- Holds a folded drone arm still on the road, and stows against its own arm in flight.
- Datum: the clip's upright pivot axis, at mid-height of the gap that it turns in.
- The pivot is an M4 bolt between two ears with drafted faces, 45.25 mm apart at the bolt and 45 mm at their tightest, 12 mm from it toward the stowed jaw. A spring washer above the clip needs about 0.75 mm.
- The arm to be held is a round tube of 35 mm, lying level at mid-height, its axis 66.7 mm from the pivot.
- Swings by hand from stowed to 144°, where it must stop against a flat wall 7.5 mm from the pivot axis. The wall ends 6 mm past the pivot, on the side away from the stowed jaw.
- The tube is pushed in and pulled out by hand, without tools, thousands of times.
- The hinge carries the arm's weight; the clip only stops it swinging.
- Wet, -20 to 50 °C. 6,000 a year.

A snap that is worked thousands of times wants a tough plastic rather than a stiff one, so this is unfilled acetal, injection moulded, in a black grade stabilised against sunlight. Unfilled PA6 is tougher still, but swells too much in the wet, as worked out below.

The jaw is a C of 35 mm bore with a 2.5 mm wall. Its mouth is 33.4 mm, so each lip springs 0.8 mm as the tube passes, and flared ends guide the tube in. The pull that frees it is to be tested.

From the jaw the body widens to a barrel 44.4 mm high, which nearly fills the gap between the ears and keeps the clip from tilting. The barrel sits 0.38 mm low on the lower ear and leaves the spring washer its room above. Stowed, it rides up 0.08 mm where the ears are tightest, and the washer gives way.

In the wet PA6 would fail. Soaked, it grows by about 2.5%, which is 1.1 mm on the barrel, and the ears leave it 0.6 mm at their tightest: the clip would jam. The mouth would also grow to 34.2 mm, which halves the spring of the lips. Acetal grows by about 0.2%, or 0.1 mm on the barrel and less on the mouth. Warming from 20 to 50 °C adds 0.15 mm to the barrel, so it takes 0.25 of the 0.6 mm and still turns; the spring washer gives way by as much.

A solid body would sink and warp. It is 10 mm wide with a thin web, a rim and a fan of three ribs, all drafted from the middle, and the barrel is cored from one side. A heel beside the pivot meets the wall at 144 degrees. The 4.2 mm bolt hole is drilled from both ends.

The part in build123d (millimetres):

```python
"""Arm clip, moulded in unfilled acetal, as PA6 would swell and jam between the ears. Holds the neighbouring arm when folded; it lies along -x from its pivot. Swung out, its heel stops on the root, the part of its own arm that has the flat wall."""

import math
from build123d import *

FOLD_R = 380
PIVOT_Y = 33
FOLDED = 114
ROOT_FROM = -76
ROOT_END = 6
ROOT_AF = 50
ROOT_PART = -12
ROOT_DRAFT = 0.6
EAR_IN = 22.5
CLIP_HALF, CLIP_W, CLIP_RIM, CLIP_JAW, CLIP_MOUTH, CLIP_SET = 22.2, 10, 3.6, 2.5, 33.4, FOLDED + 30  # set, it stands square to the folded arm
CLIP_Z = CLIP_HALF - EAR_IN - 0.08
CARBON_D = 35


def tan(degrees):
    return math.tan(math.radians(degrees))


def turned(points, degrees):
    c, s = math.cos(math.radians(degrees)), math.sin(math.radians(degrees))
    return [(x * c - y * s, x * s + y * c) for x, y in points]


CLIP_REACH = PIVOT_Y + turned([tuple(Vector(turned([(FOLD_R, -PIVOT_Y)], 60)[0]) - Vector(FOLD_R, PIVOT_Y))[:2]], -FOLDED)[0][1]


def inset(outline, by):
    """An anticlockwise outline with every side moved inward."""
    out = []
    for a, b, c in zip(outline[-1:] + outline[:-1], outline, outline[1:] + outline[:1]):
        m, n = (Vector(p[1] - q[1], q[0] - p[0]).normalized() for p, q in ((a, b), (b, c)))
        corner = Vector(b) + (m + n) * (by / (1 + m.dot(n)))
        out.append((corner.X, corner.Y))
    return out


def faceted(outline, levels):
    """A solid with flat facets through levels (z, inset) of one outline."""
    return Solid.make_loft([Wire.make_polygon([(x, y, z) for x, y in inset(outline, by)]) for z, by in levels], ruled=True)


def cone(d0, d1, start, end):
    way = Vector(end) - Vector(start)
    return Solid.make_cone(d0 / 2, d1 / 2, way.length, Plane(start, z_dir=way))


def block(x0, x1, y0, y1, z0, z1):
    return Solid.make_box(x1 - x0, y1 - y0, z1 - z0, Plane((x0, y0, z0)))


def root_skin(x):
    """From the arm's axis to the root's drafted flat."""
    return ROOT_AF / 2 + (x - ROOT_FROM) * tan(ROOT_DRAFT)


def clip_slot():
    """Cores the clip's barrel out round its bolt, from the hidden side."""
    low, high = CLIP_Z - CLIP_HALF + CLIP_RIM, CLIP_Z + CLIP_HALF - CLIP_RIM
    return Rot(90, 0, 0) * faceted([(-2.3, low), (2.3, low), (2.3, high), (-2.3, high)], [(-CLIP_W, -0.2), (2.3, 0)])


drilled = True

jaw, half, rim, lip = CARBON_D / 2, CLIP_W / 2, CLIP_RIM, CLIP_MOUTH / 2
flank = [(half, CLIP_HALF), (-14, CLIP_HALF), (-34, 16.5), (10 - CLIP_REACH, jaw), (-CLIP_REACH - 9, jaw + 1.5), (-CLIP_REACH - 17, jaw + 3)]
hollow = [(-half, CLIP_HALF - rim), (-13, CLIP_HALF - rim), (-34, 13), (-CLIP_REACH, 15)]
mouth = [(-CLIP_REACH - 4, lip), (-CLIP_REACH - 11, lip), (-CLIP_REACH - 18, jaw + 1)]
whole = lambda edge: [(x, z + CLIP_Z * (x > -20)) for x, z in (*edge, *((x, -z) for x, z in reversed(edge)))]
centre = lambda y: (-CLIP_REACH, 0, y)
(heel_x, heel_y), = turned([(ROOT_END - 1, PIVOT_Y - root_skin(2 * ROOT_PART - ROOT_END + 1))], -CLIP_SET)
with BuildPart() as flat:
    add(faceted(whole(flank), [(-half, 0.1), (0, 0), (half, 0.1)]))
    for side in (1, -1):
        add(faceted(whole(hollow), [(side * 1.5, 0.1), (side * (half + 1), 0)]), mode=Mode.SUBTRACT)
    add(faceted([(-23, -17), (-21, -17), (-21, 17), (-23, 17)], [(-half, 0.1), (0, 0), (half, 0.1)]))
    for near, far in ((-9, -4.5), (0, 0), (9, 4.5)):  # a fan of ribs
        add(faceted([(jaw - CLIP_REACH, far - 0.9), (1 - half, near - 0.9), (1 - half, near + 0.9), (jaw - CLIP_REACH, far + 0.9)], [(1 - half, 0.1), (0, 0), (half - 1, 0.1)]))
    for side in (1, -1):
        add(cone(2 * (jaw + CLIP_JAW), 2 * (jaw + CLIP_JAW) - 0.2, centre(0), centre(side * half)))
    for side in (1, -1):
        add(cone(CARBON_D, CARBON_D + 0.2, centre(0), centre(side * half)), mode=Mode.SUBTRACT)
    add(faceted(whole(mouth), [(-half - 1, -0.1), (0, 0), (half + 1, -0.1)]), mode=Mode.SUBTRACT)
    add(block(-CLIP_REACH - 25, -CLIP_REACH - 17, -16, 16, -CLIP_W, CLIP_W), mode=Mode.SUBTRACT)
with BuildPart() as clip:
    add(Rot(90, 0, 0) * flat.part)
    with BuildSketch():
        with Locations((half, 0)):
            Rectangle(CLIP_W, 2 * CLIP_W)
        Circle(half - 0.1, mode=Mode.SUBTRACT)
    extrude(amount=CLIP_HALF + 1, both=True, mode=Mode.SUBTRACT)
    add(Rot(90, 0, 0) * faceted([(heel_x - 3.6, -8), (heel_x + 0.2, -8), (heel_x + 0.2, 8), (heel_x - 3.6, 8)], [(3, 0), (-heel_y, 0.2)]))
    add(clip_slot(), mode=Mode.SUBTRACT)
    if drilled:
        Hole(2.1)

result = clip.part
```
